At two of the four corners of a framed panel, one part joins a rail to an upright and carries the end of a hinge. Measure x from the panel's outer edge, y from its front face and z from the rail's outer face; the panel is 25 mm thick. The rail starts at x = 25, hollow from z = 2 to 16 and 23 mm wide, with a screw hole 14 mm from its end. The upright starts at z = 25, hollow from x = 1 to 13, with a 10 mm hinge tube centred at x 5, y 5 and a 3.1 mm screw port at x 6, y 17. The board's corner comes to x 15.5, z 17 and is 11.6 mm thick.

A 7 mm hinge bead on a 1 mm web slides through from either end and swings 90 degrees. The head of its end screw, 9.1 mm across and 4 high, must sit sunk and bears with up to 140 N. Between the heads at its two ends the hinge has 1.2 mm of end play. Neighbouring panels fold to leave 0.7 mm beyond each face. Indoor use; 36,000 a year.

One piece has to be cap, joint and bearing, and 36,000 a year pays for a mould, so I choose PA6-GF30. Every hole runs along the pull, so the tool needs no slides.

The cap stands 0.5 mm proud of the frame, inside the 0.7 allowed. One leg goes 25 mm into the rail and one 28 mm into the upright, the first hollowed out and the second ribbed. They have 0.2 mm of clearance a side, taken up by six small crush ribs each. None of these presses on the hinge tube, which could pinch the bead. A screw holds each leg: one cuts into a 3 mm pilot in the rail's leg, the other passes through a well into the upright's port.

The bearing narrows with the draft from 7.7 to 7.3 mm. A 20 degree lead-in, 8.4 mm wide at the rim, catches a strip arriving from the upright. The recess for the screw's head is 5.5 mm deep. The 4 mm head and 1.2 mm of end play take 5.2 mm, so in a 5 mm recess a head could stand 0.2 mm out of the cap; this depth leaves every head at least 0.3 mm sunk. The hinge's other end sits in this part's mirror image, which needs the same recess. That brings the heads' seats 0.5 mm closer at each end, so I ask the hinge's designer to make the hinge 1 mm shorter, which keeps the play. 140 N on the ring of about 12.7 mm² under the head is 11 MPa.

The model, in CadQuery:

```python
"""Corner. A cap with a bearing for the hinge bead, a leg along x for the rail and one along z for the upright.

Here y = 0 is the middle of the panel's thickness, so that its front face is at y = -12.5.
"""

import cadquery as cq
from math import radians, sqrt, tan

DEPTH, UPRIGHT_FACE, RAIL_FACE, EDGE_R = 25, 22, 25, 3.5
WALL = 1
CHANNEL = 8
SOLE = 2  # the rails' outer wall
SLOT_IN = 5
PORT_X = 6
CORE_T, SKIN_T, CLOTH_T = 10, 0.4, 0.4  # rigid foam between paperboard skins
BOARD_PLAY = 0.8
CAP_L, PROUD, CAP_EDGE_R = 25, 0.5, 2
CAP_WALL, DRAFT, ROOT_R = 2.2, 0.6, 0.7
POST_LEG_L, RAIL_LEG_L, LEG_PLAY, RIB = 28, 25, 0.2, 2.6
CRUSH_H, CRUSH_W, CRUSH_FLANK, CRUSH = 0.6, 0.25, 60, 0.02  # crush ribs on the legs: height, crest at the tip, slope, and interference all along
SCREW_CLEAR = 3.8
SCREW_PILOT = 3
SCREW_BOSS = 7
WELL_WALL = 1.3  # between the upright screw's well and the hinge screw's recess
RAIL_SCREW_X = 14  # from the rail's end
BEARING_D, BEARING_LIP = 7.7, 0.8  # the bead's bearing and its mouth, at their wide end
LEAD_IN_L, LEAD_IN_ANGLE = 1.5, 20  # at their narrow end, which faces the upright
RECESS_R, RECESS_H = 5.2, 5.5  # for a hinge screw's head, 4 high, and the hinge's end play of 1.2
BOARD_T = CORE_T + 2 * (SKIN_T + CLOTH_T)
MOUTH = BOARD_T + BOARD_PLAY
INNER_W, POST_WEB_X, RAIL_WEB_Z = DEPTH - 2 * WALL, UPRIGHT_FACE - CHANNEL - WALL, RAIL_FACE - CHANNEL - WALL
LEG_TOP = RAIL_WEB_Z - 2 * LEG_PLAY
LEAN = tan(radians(DRAFT))
SLOT_AT, PORT_AT = (SLOT_IN, SLOT_IN - DEPTH / 2), (PORT_X, SLOT_IN - WALL / 2)
ORIGIN, X_AXIS, Y_AXIS, Z_AXIS = (0, 0, 0), (1, 0, 0), (0, 1, 0), (0, 0, 1)


def rounded_rect(width, height, radius):
    return cq.Sketch().rect(width, height).vertices().fillet(radius)


def crush_rib(length):
    """A blunt V along z, against a wall on x = 0. Its flanks have draft; its crest has none, so that it grips evenly, and ends in a lead-in."""
    sections = []
    for z, crest in ((0, CRUSH_W + 2 * length * LEAN), (length, CRUSH_W)):
        root = crest + 2 * CRUSH_H / tan(radians(CRUSH_FLANK))
        points = [(CRUSH - CRUSH_H, -root / 2, z), (CRUSH, -crest / 2, z), (CRUSH, crest / 2, z), (CRUSH - CRUSH_H, root / 2, z)]
        sections.append(cq.Wire.makePolygon([cq.Vector(*p) for p in points], close=True))
    rib = cq.Workplane(obj=cq.Solid.makeLoft(sections, True))
    return rib.faces(">Z").edges(">X").chamfer(0.7 * CRUSH_H)


def bearing_lead_in():
    """A funnel on the rim of the corner's bearing and its lips, which catches the strip as it leaves the upright's slot."""
    flare = LEAD_IN_L * tan(radians(LEAD_IN_ANGLE))
    wider = flare - (RAIL_FACE + PROUD - RECESS_H - LEAD_IN_L) * LEAN  # than the bearing's wide end
    mouth_shift = BEARING_LIP + wider - BEARING_D / 2
    mouth = (
        cq.Workplane("XY", origin=(SLOT_AT[0] + mouth_shift, SLOT_AT[1] + mouth_shift, RAIL_FACE))
        .rect(BEARING_D, BEARING_D)
        .extrude(-LEAD_IN_L, taper=LEAD_IN_ANGLE)
    )
    return (
        cq.Workplane("XY", origin=(*SLOT_AT, RAIL_FACE))
        .circle(BEARING_D / 2 + wider)
        .extrude(-LEAD_IN_L, taper=LEAD_IN_ANGLE)
        .union(mouth)
    )


post_rib, top_rib, side_rib = crush_rib(POST_LEG_L - CAP_WALL), crush_rib(RAIL_LEG_L), crush_rib(LEG_TOP - EDGE_R)
lead_in = bearing_lead_in()
blade_x, side_y, slot_back_y = POST_WEB_X - LEG_PLAY - RIB / 2, INNER_W / 2, SLOT_AT[1] + SLOT_IN

rim_l = CAP_L + PROUD + (RAIL_FACE - LEG_TOP) * LEAN
rim = cq.Sketch().rect(rim_l, DEPTH + 2 * PROUD).vertices("<X").fillet(EDGE_R + PROUD)
corner = (
    cq.Workplane("XY", origin=(rim_l / 2 - PROUD, 0, RAIL_FACE))
    .placeSketch(rim)
    .extrude(-RAIL_FACE - PROUD, taper=DRAFT)
    .faces("<Z").edges("not >X").fillet(CAP_EDGE_R)
)
# the end face leans back above the rail's leg
corner = corner.cut(
    cq.Workplane("XZ")
    .polyline([
        (CAP_L + LEG_TOP * LEAN, 0),
        (2 * CAP_L, 0),
        (2 * CAP_L, RAIL_FACE),
        (CAP_L - (RAIL_FACE - LEG_TOP) * LEAN, RAIL_FACE),
    ])
    .close()
    .extrude(DEPTH, both=True)
)

# cored out under the board's channel
core_x, core_l = POST_WEB_X + WALL / 2, CAP_L - CAP_WALL - POST_WEB_X - WALL / 2
corner = corner.cut(
    cq.Workplane("XY", origin=(core_x + core_l / 2, 0, RAIL_FACE))
    .placeSketch(rounded_rect(core_l, DEPTH + 2 * (PROUD - CAP_WALL), CAP_WALL / 2))
    .extrude(CAP_WALL - RAIL_FACE - PROUD, taper=DRAFT)
    .faces("<Z").edges().fillet(ROOT_R)
)
# notch for the board
corner = corner.cut(
    cq.Workplane("XY", origin=(CAP_L, 0, RAIL_FACE))
    .rect(CHANNEL, MOUTH + BOARD_PLAY)
    .extrude(-CHANNEL - BOARD_PLAY, taper=DRAFT)
)

# recess for the hinge screw's head
corner = corner.cut(
    cq.Workplane("XY", origin=(SLOT_AT[0] - RECESS_R, SLOT_AT[1] - RECESS_R, -PROUD))
    .placeSketch(rounded_rect(4 * RECESS_R, 4 * RECESS_R, RECESS_R))
    .extrude(RECESS_H, taper=DRAFT)
)
# well for the upright's screw
well_r = RECESS_R + WELL_WALL
well_x0, well_x1, well_y = CAP_WALL - PROUD, POST_WEB_X - (CAP_WALL - PROUD), DEPTH / 2 - RIB
well_outline = (
    cq.Workplane("XY")
    .moveTo(well_x0, SLOT_AT[1] + well_r)
    .lineTo(SLOT_AT[0], SLOT_AT[1] + well_r)
    .threePointArc(
        (SLOT_AT[0] + well_r * sqrt(0.5), SLOT_AT[1] + well_r * sqrt(0.5)),
        (well_x1, SLOT_AT[1] + sqrt(well_r**2 - (well_x1 - SLOT_AT[0]) ** 2)),
    )
    .lineTo(well_x1, well_y)
    .lineTo(well_x0, well_y)
    .close()
)
well = cq.Sketch().face(well_outline.val()).vertices("<X or >X").fillet(CAP_WALL / 2)
corner = corner.cut(
    cq.Workplane("XY", origin=(0, 0, -PROUD))
    .placeSketch(well)
    .extrude(RAIL_FACE + PROUD - CAP_WALL, taper=DRAFT)
)
corner = corner.cut(cq.Workplane("XY", origin=(*PORT_AT, 0)).circle(SCREW_CLEAR / 2).extrude(RAIL_FACE))
# the slot runs on through the cap, so that a strip slides into a finished panel
corner = corner.cut(
    cq.Workplane("XY", origin=(*SLOT_AT, RECESS_H - PROUD))
    .circle(BEARING_D / 2)
    .extrude(RAIL_FACE, taper=DRAFT)
)
lip_shift = BEARING_LIP - BEARING_D / 2
corner = corner.cut(
    cq.Workplane("XY", origin=(SLOT_AT[0] + lip_shift, SLOT_AT[1] + lip_shift, RECESS_H - PROUD))
    .rect(BEARING_D, BEARING_D)
    .extrude(RAIL_FACE, taper=DRAFT)
)
corner = corner.cut(lead_in)

# ribbed leg for the upright, astride its screw port
leg_y = side_y - LEG_PLAY
blade_x0, blade_x1 = blade_x - RIB / 2, blade_x + RIB / 2
arm_x, arm_y = WALL + LEG_PLAY, slot_back_y + LEG_PLAY
leg = (
    cq.Sketch()
    .polygon([
        (blade_x0, -leg_y),
        (blade_x1, -leg_y),
        (blade_x1, leg_y),
        (EDGE_R, leg_y),
        (EDGE_R, leg_y - RIB),
        (blade_x0, leg_y - RIB),
        (blade_x0, arm_y + RIB),
        (arm_x, arm_y + RIB),
        (arm_x, arm_y),
        (blade_x0, arm_y),
        (blade_x0, -leg_y),
    ])
    .vertices()
    .fillet(ROOT_R)
)
corner = corner.union(
    cq.Workplane("XY", origin=(0, 0, RAIL_FACE)).placeSketch(leg).extrude(POST_LEG_L, taper=DRAFT)
)
ribs = [(blade_x, -side_y, -90), (blade_x, side_y, 90), (SLOT_IN, side_y, 90),
        (POST_WEB_X, SLOT_AT[1], 0), (POST_WEB_X, -SLOT_AT[1], 0), (WALL, slot_back_y + LEG_PLAY + RIB / 2, 180)]
for x, y, facing in ribs:  # crush ribs against the side walls, the web and the end wall, and none on the hinge slot
    corner = corner.union(post_rib.rotate(ORIGIN, Z_AXIS, facing).translate((x, y, RAIL_FACE)))

# trough-shaped leg for the rail
rail_leg_l = RAIL_LEG_L + CAP_WALL / 2
corner = corner.union(
    cq.Workplane("XY", origin=(CAP_L + RAIL_LEG_L - rail_leg_l / 2, 0, LEG_TOP))
    .rect(rail_leg_l, INNER_W - 2 * LEG_PLAY)
    .extrude(SOLE - LEG_TOP, taper=DRAFT)
    .faces("<Z").edges("<Y or >Y").fillet(WALL)
)
screw_x, trough_y = CAP_L + RAIL_SCREW_X, side_y - LEG_PLAY - CAP_WALL
boss_y = sqrt((SCREW_BOSS / 2) ** 2 - (CAP_WALL / 2) ** 2)
for side, end_x in ((-1, CAP_L), (1, CAP_L + RAIL_LEG_L - CAP_WALL)):  # on either side of the screw's boss and its rib
    rib_x = screw_x + side * CAP_WALL / 2
    outline = (
        cq.Workplane("XY")
        .moveTo(end_x, side * trough_y)
        .lineTo(rib_x, side * trough_y)
        .lineTo(rib_x, side * boss_y)
        .threePointArc((screw_x + side * SCREW_BOSS / 2, 0), (rib_x, -side * boss_y))
        .lineTo(rib_x, -side * trough_y)
        .lineTo(end_x, -side * trough_y)
        .close()
    )
    trough = cq.Sketch().face(outline.val()).vertices().fillet(CAP_WALL / 2)
    corner = corner.cut(
        cq.Workplane("XY", origin=(0, 0, LEG_TOP))
        .placeSketch(trough)
        .extrude(SOLE + CAP_WALL - LEG_TOP, taper=DRAFT)
        .faces("<Z").edges().fillet(ROOT_R)
    )
corner = corner.cut(
    cq.Workplane("XY", origin=(screw_x, 0, SOLE))
    .circle(SCREW_PILOT / 2)
    .extrude(LEG_TOP - SOLE, taper=DRAFT)
)
# crush ribs
top_rib = top_rib.rotate(ORIGIN, Z_AXIS, 180).rotate(ORIGIN, Y_AXIS, 90)
side_rib = side_rib.rotate(ORIGIN, X_AXIS, 180)
for side in (-1, 1):
    corner = corner.union(top_rib.translate((CAP_L - CAP_WALL / 2, side * (side_y - WALL), RAIL_WEB_Z)))
    for k in (1, 3):
        corner = corner.union(
            side_rib.rotate(ORIGIN, Z_AXIS, side * 90).translate((CAP_L + k * RAIL_LEG_L / 4, side * side_y, LEG_TOP))
        )

result = corner
```
